A telescopic column is clamped by a hinged jaw that a wing nut draws against the inner tube. Design the jaw. The datum is the tube's axis; the jaw works on the front side of the plane through that axis.

- Tube: 22.2 mm steel, plated.
- Hinge: a 4 mm pin parallel to the tube, 23.7 mm to the right, in the plane.
- Bolt: M8, pointing forward, 22 mm to the left. The body's ear ends at the plane.
- A spring round the bolt opens the jaw: 11.4 mm outside, 10 mm long when fitted, seated 3.5 mm behind the plane.
- The jaw works in a window 20 mm high, open to the front.
- A 16 mm washer and a wing nut of 44 mm span bear on it. The wing tips start 10 mm above the nut's base and must turn freely.
- Bolt force: 1,250 N. All of it must reach the tube.
- Sweat and damp; bright finish.
- 20,000 a year.

With the bolt 45.7 mm from the hinge and the tube 23.7 mm, the jaw is a lever of 1.9 and puts about 2,400 N on the tube. It may only touch the tube, so its ear stays 2.5 mm short of the body's.

It is die-cast in zinc, drilled for the pin and chrome plated. Its height is 19.5 mm, to move in the 20 mm window. Two pads, above and below a relieved middle, grip the tube.

The bolt bends the jaw most in front of the tube, so the metal is deepest there, about 13 mm. A pocket between the pads cores it out and leaves a web at the front, 5 mm thick in the middle. Taking the tube's force as one line, 1,250 N x 22 mm gives about 60 MPa of tension. Zinc yields near 220 but creeps, so the margin is wanted.

A boss brings the washer's seat level with the crown, 24 mm out, so the wings pass over it. A pocket 12.4 mm across keeps the spring in place.

CAD program (OpenSCAD, mm):

```openscad
// Lower jaw.

$fn = 96;

DRAFT = 1.5;
CORE_DRAFT = 2;
PLAY = 0.2;
PLATING = 0.07;
BOLT_HOLE = 9;
SPRING_FITTED = 10;
SPRING_POCKET = 12.4;
PIN_D = 4;
KNUCKLE_R = 4.5;
MIDDLE_D = 22.2;
JAW_H = 19.5;
EAR_R = 10;
EAR_OUT = 3.5;
HINGE_OUT = 5.2;
JAW_DEPTH = 14;
JAW_GAP = 2.5;
JAW_CROWN = [1.5, -8];
JAW_POCKET_W = 8.5;
JAW_BOSS_D = 17.5;
JAW_FLANKS = [-112, -43];
JAW_POCKETS = [[1.5, -2.5, 5], [0, 4, 9], [3, 5, 14]];  // [middle, length more than the tube, depth under the crown]
CLAMP_SPRING_FLOOR = 3.5;
JAW_RELIEF = 2.5;

inner = MIDDLE_D;
radius = 18.5;
crown = 16;
seat = 24;

bolt = -radius - EAR_OUT;
hinge = radius + HINGE_OUT;
grip = (inner + PLATING) / 2;

eps = 0.01;

function polar(length, angle) = length * [cos(angle), sin(angle)];

function slope(depth, angle) = depth * tan(angle);

// A drafted round hole, d across at its floor; it starts in its mouth and goes up.
module cored(d, depth, draft = CORE_DRAFT) {
    cylinder(h = depth, r1 = d / 2 + slope(depth, draft), r2 = d / 2);
}

module drafted_pocket(length, width, depth, r = 3) {
    hull()
        for (x = [-1, 1], y = [-1, 1])
            translate([x * (length / 2 - r), y * (width / 2 - r), 0])
                cylinder(h = depth, r1 = r, r2 = r - slope(depth, DRAFT));
}

// cores the crown out in steps
module jaw_channel() {
    for (p = JAW_POCKETS)
        translate([p[0], 0, 0])
            rotate([90, 0, 0])
                drafted_pocket(inner + p[1], JAW_POCKET_W, crown - JAW_CROWN.y - p[2]);
}

module side() {
    difference() {
        // deepest where the bolt bends it most, and without a notch from there to either end
        union() {
            translate(JAW_CROWN) circle(r = crown);
            polygon([
                [bolt - EAR_R, 0],
                [bolt - EAR_R, -JAW_DEPTH],
                [bolt, -JAW_DEPTH],
                for (angle = JAW_FLANKS) JAW_CROWN + polar(crown, angle),
                [hinge, 0] + polar(KNUCKLE_R, JAW_FLANKS[1]),
                [hinge, 0]
            ]);
        }
        translate([-40, -JAW_GAP]) square([80, 40]);
    }

    // knuckle
    translate([hinge, 0]) {
        circle(r = KNUCKLE_R);
        polygon([
            [-KNUCKLE_R, 0],
            [-KNUCKLE_R - 0.2, -JAW_GAP - 0.5],
            [0, -JAW_GAP - 0.5],
            [0, 0]
        ]);
    }
}

module outline() {
    hull()
        for (x = [bolt, bolt + 70], turn = [-90, 90])
            translate([x, 0, 0])
                rotate([turn, 0, 0])
                    cylinder(h = 2 * radius, r1 = JAW_H / 2, r2 = JAW_H / 2 - slope(2 * radius, DRAFT));
}

// two pads grip the tube
module pads() {
    rotate_extrude() {
        translate([0, -JAW_H]) square([grip, 2 * JAW_H]);
        // the relief between them, its flanks run on into the bore
        offset(r = 1) offset(delta = -1)
            polygon([
                [grip - JAW_RELIEF, -6],
                [grip + JAW_RELIEF, -3],
                [grip + JAW_RELIEF, 3],
                [grip - JAW_RELIEF, 6]
            ]);
    }
}

module lower_jaw() {
    difference() {
        union() {
            intersection() {
                linear_extrude(height = 2 * JAW_H, center = true) side();
                outline();
            }
            // lifts the wings a finger's room off the crown
            translate([bolt, 1 - JAW_DEPTH, 0])
                rotate([90, 0, 0])
                    cored(JAW_BOSS_D, seat - JAW_DEPTH + 1, DRAFT);
        }

        pads();
        jaw_channel();

        // spring pocket
        translate([bolt, 0, 0])
            rotate([90, 0, 0])
                cored(SPRING_POCKET, SPRING_FITTED - CLAMP_SPRING_FLOOR);

        // bolt hole
        translate([bolt, -seat - eps, 0])
            rotate([-90, 0, 0])
                cored(BOLT_HOLE, seat - SPRING_FITTED + CLAMP_SPRING_FLOOR + 2 * eps);

        // hinge pin
        translate([hinge, 0, 0])
            cylinder(h = 2 * JAW_H, d = PIN_D + PLAY, center = true);
    }
}

lower_jaw();
```
